This part closes the upper end of a tube that guards a tool changer's sliding shaft, and carries the gearbox's breather.
- Tube: mild steel, 86 mm outside, 80 mm inside. The joint is permanent and oil-tight.
- Breather: G3/8 thread, 10 mm long, head 26 mm across and 20 mm high, 20 mm off the tube's axis.
- Air: the 50 mm shaft moves 115 mm, so 0.23 litres pass in or out at each stroke.
- Load: no pressure, only handling and the breather's tightening torque.
- Room: 140 mm beyond the tube, breather included.
- Oil mist inside; coolant spray outside.
- 300 a year.

Closing a mild steel tube for good calls for a weld, so the end is S235, turned from bar.

A spigot 79.5 mm across and 5 mm long drops into the 80 mm tube. It centres the end while it is welded, and the shoulder above it, resting on the tube's end, holds it square; the 0.25 mm gap all round lets the spigot go in by hand. The outer disc is 86 mm, the same as the tube, so the seam runs around one even diameter. Its edges are chamfered by 0.5 mm.

The disc is 10 mm thick. With the spigot behind it, the breather's hole is 15 mm long and takes the whole 10 mm thread. A 3 mm sheet like the tube's wall would hold only two turns of it and would need a welded boss.

The hole lies 20 mm off the axis, where the breather's head stays 10 mm inside the rim.

The model, in CadQuery:

```python
"""Tail end."""

import cadquery as cq

R38 = (16.662, 1.337)
EDGE = 0.5
TUBE_SOCKET = 5
TUBE_D = 86
TUBE_WALL = 3
TUBE_END = 10
BREATHER_OFF = 20
TAIL_END = [(TUBE_D - 2 * TUBE_WALL - 0.5, TUBE_SOCKET), (TUBE_D, TUBE_END)]

(plug_d, plug_length), (cap_d, cap_length) = TAIL_END

plug = cq.Workplane("XY").circle(plug_d / 2).extrude(plug_length).faces("<Z").chamfer(EDGE)
cap = (
    cq.Workplane("XY", origin=(0, 0, plug_length))
    .circle(cap_d / 2)
    .extrude(cap_length)
    .faces("<Z or >Z")
    .chamfer(EDGE)
)

end = (
    plug.union(cap)
    .faces(">Z")
    .workplane(origin=(0, 0, 0))
    .pushPoints([(-BREATHER_OFF, 0)])
    .hole(R38[0])
)

result = end
```
